Twenty-five of these fill a square hole, 8.7 x 8.7 mm and 22 long, and must divide it into equal laminar slots for 0.33 g/s of nitrous oxide. Screens at both ends keep them in.

A sensor tube, 0.3 bore and 59 mm long, runs beside the last 19 mm of the slots and should get about one part in 4,000. Slot height matters most, since flow goes with its cube. The stack must not rattle, and it is put together by hand with no spacers. Everything is wetted and must be free of burrs and particles. 75,000 a year.

Each foil gets 8.7/25 = 0.348 mm of height. A finished thickness of 0.1 with dimples 0.25 high makes 0.35, so the full stack is 0.05 over size and goes in under slight spring.

The split follows from the slots, 25 x 8.7 x 0.248³/(12 x 19), against the tube, π x 0.3⁴/(128 x 59). That is about 4,300 to one, and somewhat less once the dimples take their share of the width.

The six dimples stand off centre along the length. With every second foil turned end for end, they fall between those of the next foil, so the stack can't nest and stays springy. One stamping serves for all.

The outline is 8.65 x 22 with small round corners. It is dimpled and blanked from annealed 316L strip, and electropolishing takes off the burr. It thins the foil too: at 0.005 off each face, strip of 0.1 would leave 25 x 0.34 = 8.5, and the stack would rattle. So the strip must start at 0.11. The spring is only 0.002 a foil, so the polishing time has to be set on trial foils, until 25 of them stack loose to about 8.75. A slot only 0.01 lower would pass about a tenth less.

The model, in FreeCAD:

```python
"""Bypass foil. Dimples set the gap; every second foil is turned end for end, so the stack is springy and doesn't nest."""

import FreeCAD as App
import Part
from FreeCAD import Vector

FOIL_L = 22
FOIL_W = 8.65
FOIL_T = 0.1
FOIL_GAP = 0.25
DIMPLE_D, DIMPLES = 0.6, [(x, y) for x in (-2.5, 2.5) for y in (-9.5, -1.9, 5.7)]


def dimples(z):
    return [
        Part.makeCone(DIMPLE_D / 2 + FOIL_GAP, DIMPLE_D / 2, FOIL_GAP, Vector(x, y, z))
        for x, y in DIMPLES
    ]


foil = Part.makeBox(FOIL_W, FOIL_L, FOIL_T, Vector(-FOIL_W / 2, -FOIL_L / 2, 0))
foil = foil.makeFillet(FOIL_GAP, [e for e in foil.Edges if e.BoundBox.ZLength > FOIL_T / 2])
foil = foil.multiFuse(dimples(FOIL_T)).removeSplitter()
foil = foil.cut(dimples(0))

result = foil
Part.show(result)
```
